For transport, a drone's rear arm folds alongside the frame. This bracket holds it there. Datum: the folded arm's axis.

- **Arm:** a 50 mm tube inside a glued-in rubber liner, 56 mm outside and 20 mm long. The liner's lips snap over the tube, which comes in from the side away from the frame.
- **Frame:** a flat upright rail face, 112 mm inboard of the axis. Two M5 screws sit 103 mm above the axis and 16 mm either side of the liner's middle, measured along the tube.
- **Load:** about 120 N sideways at the motor end in a 3 g bump, 550 mm from the fold pin. The liner's middle is 297 mm from the pin.
- **Conditions:** sun, spray, washing.
- **Making:** our metal or plastics shop; moulded walls up to about 4.5 mm.
- **Number:** 1,000 a year.

The jaw stands well below and outboard of its screws, so this is a cranked bracket that mainly bends. Moulded PA6-GF30 gives the crank, ribs and jaw in one piece.

The stem is an I-section: a 3 mm web in the middle with a rim about 3 mm thick. It is hollowed from both faces, so the mould parts on the mid-plane. The jaw takes 120 × 550 / 297 = 222 N, and at the root 222 N × 0.103 m gives about 15 MPa.

The jaw's wall is 4.2 mm round the 56 mm liner. A central rib, 4 mm high and 3 mm thick, stiffens it without a thicker wall. The nylon's mouth is about 51 mm wide at the bore, wider than the tube, so only the rubber lips hold and rub it; whether they hold it in such a bump is to be tested. The mouth flares 25° a side to guide the arm in.

The foot is a 4 mm plate with two 5.5 mm holes.

The part in build123d (millimetres):

```python
"""Lower arm clip. The origin is the liner's middle on the arm's axis; z runs along the tube, y up to the screws, x away from the frame."""

import math
from collections import defaultdict, namedtuple
from build123d import *

CUT = Mode.SUBTRACT
UP = (0, 0, 1)
FLIP = Rot(180, 0, 0)
SIDES = (1, -1)
Drilled = namedtuple("Drilled", "at along d depth tapped", defaults=[False])


def tan(angle):
    return math.tan(math.radians(angle))


def spot(place, *point):
    return (place * Pos(*point)).position


def way(place, *direction):
    return spot(place, *direction) - place.position


ROTOR_X, ROTOR_Y, ARM_SWEEP = 640, 588, 38
FRAME_Z, ARM_STEP = 668, 14  # the front arms lie a step above the rails' middle, the rear ones a step below
ROOT_R = 0.9
RAIL_X = 155
RAIL_W = 30
RAIL_OUT = RAIL_X + RAIL_W / 2
PIN_LEAN, PIN_REACH, PIN_OFFSET, PIN_AHEAD = 11, 550, 40, 14
FOLD = 128
TUBE_ROOT = -PIN_REACH - PIN_AHEAD
CLIP_YS, CLIP_W, CLIP_WALL, CLIP_SCREW_Z = (5, 65), 20, 4, 16
LINER_D, JAW_T, CLIP_MOUTH, CLIP_FLARE, CLIP_AIM = 56, 4.2, 47, 25, 8
JAW_RIB_H, JAW_RIB_T = 4, 3  # makes the jaw 2.5 times as stiff


def other_side(place):
    """The place across the craft's middle plane, for a piece mirrored about its own XY plane."""
    across = lambda v: Vector(-v.X, v.Y, v.Z)
    return Plane(across(place.position), across(way(place, 1, 0, 0)), -across(way(place, *UP))).location


def corners(place):
    """From a place at the front left corner: front left, front right, rear left, rear right."""
    rear = Pos(0, 0, FRAME_Z) * FLIP * Pos(0, 0, -FRAME_Z) * place
    return [place, other_side(place), rear, other_side(rear)]


ARMS = [Plane(p.position, way(p, 1, 0, 0), UP).location for p in corners(Pos(ROTOR_X, -ROTOR_Y, FRAME_Z + ARM_STEP) * Rot(0, 0, -ARM_SWEEP))]
HINGE = ARMS[0] * Pos(TUBE_ROOT, 0, 0) * Rot(0, PIN_LEAN, 0) * Pos(PIN_AHEAD, PIN_OFFSET, 0)
FOLDED = HINGE * Rot(0, 0, FOLD) * HINGE.inverse() * ARMS[0]
FOLDED_WAY = way(FOLDED, 1, 0, 0)
JAWS = [Plane(FOLDED.position + FOLDED_WAY * ((y - FOLDED.position.Y) / FOLDED_WAY.Y), (1, 0, 0), (0, FOLDED_WAY.Y, FOLDED_WAY.Z)).location for y in CLIP_YS]
CLIPS = corners(JAWS[0])[:2] + corners(JAWS[1])[2:]


def outline(points, on=Plane.XY):
    """A sketch through (x, y) corners; a third number rounds that corner."""
    with BuildSketch() as sketch:
        anticlockwise = sum(a[0] * b[1] - b[0] * a[1] for a, b in zip(points, [*points[1:], points[0]])) > 0
        Polygon(*[p[:2] for p in (points if anticlockwise else points[::-1])], align=None)
        for x, y, radius in (p for p in points if len(p) == 3 and p[2]):
            fillet(sketch.vertices().sort_by_distance((x, y, 0))[0], radius)
    return on * sketch.face()


def oblong(x0, x1, y0, y1, radius=0, on=Plane.XY):
    return outline([(x0, y0, radius), (x1, y0, radius), (x1, y1, radius), (x0, y1, radius)], on)


def level(z):
    return Plane.XY.offset(z)


def both_halves(half):
    """An outline from its half above the x axis."""
    return half + [(p[0], -p[1], *p[2:]) for p in reversed(half) if p[1]]


def rod(at, along, d, length, end_d=None):
    plane = Plane(at, z_dir=along)
    return Solid.make_cone(d / 2, end_d / 2, length, plane) if end_d else Solid.make_cylinder(d / 2, length, plane)


def drills(holes):
    """The room that drilled and tapped holes take."""
    return [rod(Vector(h.at) - Vector(h.along), h.along, h.d, h.depth + 1) for h in holes]


def tub(x0, x1, y0, y1, radius, z0, z1, draft=1, on=Plane.XY):
    """A block that narrows by its draft from z0 to z1."""
    less = abs(z1 - z0) * tan(draft)
    ends = [oblong(x0, x1, y0, y1, radius, on.offset(z0)), oblong(x0 + less, x1 - less, y0 + less, y1 - less, radius, on.offset(z1))]
    return Solid.make_loft([face.outer_wire() for face in ends], ruled=True)


def sharp_edges(body, inside=True):
    """The edges where two faces meet in a sharp inside corner, or in a sharp outside one."""
    sides, found = defaultdict(list), ShapeList()
    for face in body.faces():
        for edge in face.edges():
            sides[edge].append(face)
    for edge, faces in sides.items():
        if len(faces) == 2:
            first, second = (face.normal_at(edge @ 0.5) for face in faces)
            if first.get_angle(second) > 30 and (first.cross(second).dot(edge % 0.5) < 0) == inside:
                found.append(edge)
    return found


def clip_foot(place):
    """Where the clip meets the middle of the rail, from its jaw."""
    return RAIL_OUT - place.position.X, round((FRAME_Z - place.position.Z) / way(place, 0, 1, 0).Z)


def clip_holes(place):
    x, y = clip_foot(place)
    return [Drilled((x + CLIP_WALL, y, s * CLIP_SCREW_Z), (-1, 0, 0), 5.5, CLIP_WALL + 1) for s in SIDES]


def clip_mouth():
    lips = both_halves([(47, CLIP_MOUTH / 2 + 40 * tan(CLIP_FLARE)), (0, CLIP_MOUTH / 2 - 7 * tan(CLIP_FLARE))])
    return Solid.extrude(outline(lips, level(-CLIP_W).rotated((0, 0, CLIP_AIM))), (0, 0, 2 * CLIP_W))


drilled = True
place = CLIPS[2]
drilled = drilled

x, y = clip_foot(place)
jaw, half, web = LINER_D / 2 + JAW_T, CLIP_W / 2, JAW_RIB_T / 2
plan = [(x + 2, y + 15), (x + 2, y - 15), (-52, 0.4 * y), (-28, 3), (-4, 29), (x + 22, y + 12)]
rise = (plan[1][1] - plan[2][1]) / (plan[2][0] - plan[1][0])
with BuildPart() as clip:
    extrude(outline(plan), half, taper=1)
    with BuildSketch(level(web)):
        offset(outline([(x, y + 15.3), (x, y - 15 + 2 * rise), *plan[2:]]), -2.8, kind=Kind.INTERSECTION, mode=Mode.ADD)
    extrude(amount=half, taper=-1, mode=CUT)
    add(tub(x, x + CLIP_WALL, y - 16, y + 16, 0, 0, CLIP_SCREW_Z + 6.5, 0.5))
    revolve(outline([(0, 0), (jaw + JAW_RIB_H, 0), (jaw + JAW_RIB_H, web), (jaw, web), (jaw - 0.2, half), (0, half)], Plane.XZ), Axis.Z)
    fillet([edge for edge in sharp_edges(clip.part) if edge.center().X > x + CLIP_WALL + 1 or edge.center().Y > y - 15], ROOT_R)
    add([rod((0, 0, 0), UP, LINER_D - 0.1, half, LINER_D + 0.2), clip_mouth()], mode=CUT)
    mirror(about=Plane.XY)
    if drilled:
        add(drills(clip_holes(place)), mode=CUT)

result = clip.part
```
